A plain drain pipe is held and sealed in a plastic socket by tightening a nut by hand. This part makes the seal. Positions are from the socket's end face, outward positive.

- Pipe: 40 mm outside, smooth plastic.
- Socket mouth: 42.8 mm at the face, narrowing to 41.4 mm at -2.8, then almost straight.
- A flat ring, 40.8 mm inside and 44.6 mm outside, pushes from the outer side. Done up, its face is at +3.
- The nut passes over it, 45 mm across at the crests of its thread.
- The pipe must slide in freely while the nut is loose.
- Waste water up to 95 °C with soap, 0.1 bar.
- Quantity: 50,000 a year.

EPDM stands hot soapy water, and at this volume the ring is compression moulded. The bore is 40.6 mm, so the pipe slides in freely while the nut is loose. A bore of the pipe's own size, 40 mm, has no clearance: a pipe at the top of its tolerance, 40.3 mm, has to stretch the ring, and dry rubber is dragged into the cone with it. The nose is 41.7 mm outside at the tip and 43.7 mm at the root, and the nut first closes it by 0.3 mm all round onto the pipe.

The nose is a wedge 4 mm long with the socket's slope of 0.25, so it touches along the cone and not on one edge. Done up, it is 0.27 mm thicker than the gap there, which presses it on socket and pipe together. The tip is 0.55 mm thick and enters the gap without catching.

Behind the nose, a shoulder 44.6 mm across and 3.5 mm thick gives the pushing ring a full face. It is squeezed by 0.5 mm on the socket's end, a second seal. The mould parts at the thick end, so no flash lies on the wedge.

CAD program (CadQuery, mm):

```python
"""Pipe seal. Its nose wedges between socket and pipe; its shoulder is squeezed on the socket's end.

Z runs outward from the nose's tip; done up, the socket's end face is at Z = 4.5.
"""

import cadquery as cq

PIPE_R = 20  # DN40 drain pipe
PIPE_PLAY = 0.3  # all round, so a pipe of 40.3 still slides in; the nut closes it
WEDGE_L = 7.5
WEDGE_NOSE = 4
WEDGE_TIP = 0.55
WEDGE_R = 22.3
WEDGE_SLOPE = 0.25

bore = PIPE_R + PIPE_PLAY
tip = bore + WEDGE_TIP

result = (
    cq.Workplane("XZ")
    .polyline([
        (bore, 0),
        (tip, 0),
        (tip + WEDGE_NOSE * WEDGE_SLOPE, WEDGE_NOSE),
        (WEDGE_R, WEDGE_NOSE),
        (WEDGE_R, WEDGE_L),
        (bore, WEDGE_L),
    ])
    .close()
    .revolve(360, (0, 0, 0), (0, 1, 0))
)
```
